- Latch of a quarter-turn lock that pulls a switch box's door onto its foam gasket.
- Datum: the lock's axis. The lock's spindle ends in a 5 mm square with an M3 screw and washer.
- To lock, the cam turns 90° clockwise, seen from the front of the door, and passes under a fixed steel flange, whose flat underside starts 13.5 mm from the axis, level with the shoulder of the spindle's square when the door is shut. The box wall stands at 26.5 mm.
- Unlocked, it must clear the flange's inner edge, 11.5 mm from the axis.
- Before locking, the door stands up to 1.7 mm too far out; the cam must draw it in.
- The gasket pushes back with about 20 N at the cam. Friction alone keeps it locked.
- Inside the sealed box, dry. 4,000 a year.

This is a flat lever with a lead-in, so it is laser cut from 3 mm S235, ground on one edge and zinc plated.

It reaches 21 mm from the axis. That gives 7.5 mm under the flat of the flange and leaves 5.5 mm to the wall. At 12 mm wide, it stands 5.5 mm clear of the flange when unlocked.

The ramp runs along one long edge, 5 mm wide at 20°. It rises 5 × tan 20° = 1.8 mm, just more than the 1.7 mm by which the door stands out. Beyond it the face is flat, so the gasket's push has no slope on which to turn the cam back.

The square hole is 5.15 mm, a free fit on the spindle. It leaves the weakest section. With the load 17 mm out, and counting only the full-thickness side, 20 × 17 / (3.4 × 3² / 6) is about 67 MPa, well below yield.

CAD program (CadQuery, mm):

```python
"""Lock cam."""

from math import radians, tan
import cadquery as cq

CAM_SQUARE = 5
PLATE = 3
CAM_W = 12
CAM_REACH = 21
CAM_RAMP = 5
RAMP_ANGLE = 20

cam = (
    cq.Workplane("XY")
    .moveTo((CAM_W / 2 - CAM_REACH) / 2, 0)
    .rect(CAM_REACH + CAM_W / 2, CAM_W)
    .extrude(PLATE)
    .edges("|Z")
    .fillet(3)
)
square = cq.Workplane("XY").rect(CAM_SQUARE + 0.15, CAM_SQUARE + 0.15).extrude(PLATE)

# the ramp draws the door onto its gasket
ramp = (
    cq.Workplane("YZ")
    .polyline([
        (CAM_W / 2, PLATE),
        (CAM_W / 2 - CAM_RAMP, PLATE),
        (CAM_W / 2, PLATE - CAM_RAMP * tan(radians(RAMP_ANGLE))),
    ])
    .close()
    .extrude(CAM_REACH, both=True)
)

result = cam.cut(square).cut(ramp)
```
